A clear plastic guard, 2 mm thick, stands on the beam behind a robot's brush and would flex backwards at its foot when something pushes its front. Four small clamps must hold it down and back it up there. On the beam the guard lies flat for 16 mm from the rear edge, then turns up through 69° with a radius of 6.5 mm on its upper face, runs straight for 4 mm and curves away forward at 83 mm radius. An M4 screw comes 8.5 mm in from the rear edge. Each clamp may see 25 N at its free end. It is wet and in the sun all day; 400 are used a year.

A strip with one bend does both jobs. It lies on the guard's foot under the screw, follows the bend at the same 6.5 mm radius and stands up 20 mm behind the sheet. The guard curves away from it, so at the top there is about 1.5 mm between them: the guard may give that much before it is caught.

I make it 24 mm wide from 2 mm stainless 304, laser-cut, folded and polished, so it needs no coat. From the screw head to the tip is about 27 mm, so 25 N makes 0.68 N m, or 43 MPa in the full section, far below the 205 MPa at which the steel yields. One 4.5 mm hole is enough, since the bend stops the tab from turning.

The model, in build123d:

```python
"""Guard tab. The origin is on the brush's axis: x runs back from it and z up, square to the beam's top.
The beam's rear edge is at x = 101, the upper face of the guard's foot at z = 22, and the tab's middle at y = 0."""

import math
from build123d import *

CLEAR = {3: 3.4, 4: 4.5, 5: 5.5, 6: 6.6, 8: 8.4, 12: 12.5}  # clearance holes
BEAM_U = 88.5
BEAM_W = 25
BEAM_H = 40
BEAM_REAR = BEAM_U + BEAM_W / 2
BEAM_TOP = BEAM_H / 2
GUARD_R = 83
GUARD_T = 2
GUARD_BEND = 6.5
GUARD_FLAT = 4
GUARD_TOP = BEAM_TOP + GUARD_T
CLAMP_U = 92.5
BRACKET_T = 2


def polar(radius, degrees, centre=(0, 0)):
    return centre[0] + radius * math.cos(math.radians(degrees)), centre[1] + radius * math.sin(math.radians(degrees))


def rolled(start, heading, t, steps):
    """The section of sheet that lies right of a path of lengths and bends (degrees to the left, radius), and the path's end."""
    with BuildSketch(Plane.XZ) as sketch:
        with BuildLine():
            at = start
            Line(at, polar(t, heading - 90, at))
            for step in steps:
                if isinstance(step, tuple):
                    turn, radius = step
                    side = math.copysign(1, turn)
                    centre = polar(radius, heading + 90 * side, at)
                    for r in (radius, radius + side * t):
                        ThreePointArc(*[polar(r, heading - 90 * side + turn * f, centre) for f in (0, 0.5, 1)])
                    heading += turn
                    at = polar(radius, heading - 90 * side, centre)
                else:
                    for p in (at, polar(t, heading - 90, at)):
                        Line(p, polar(step, heading, p))
                    at = polar(step, heading, at)
            Line(at, polar(t, heading - 90, at))
        make_face()
    return sketch.sketch, at


GUARD_FOOT = math.sqrt((GUARD_R + GUARD_BEND) ** 2 + GUARD_FLAT ** 2 - (GUARD_TOP + GUARD_BEND) ** 2)
GUARD_START = math.degrees(math.atan2(GUARD_TOP + GUARD_BEND, GUARD_FOOT) + math.atan2(GUARD_FLAT, GUARD_R + GUARD_BEND))
OVER_GUARD = [BEAM_REAR - GUARD_FOOT, (GUARD_START - 90, GUARD_BEND)]

with BuildPart() as tab:
    extrude(rolled((BEAM_REAR, GUARD_TOP), 180, BRACKET_T, OVER_GUARD + [20])[0], 12, both=True)
    with Locations((CLAMP_U, 0, GUARD_TOP + BRACKET_T)):
        Hole(CLEAR[4] / 2)

result = tab.part
```
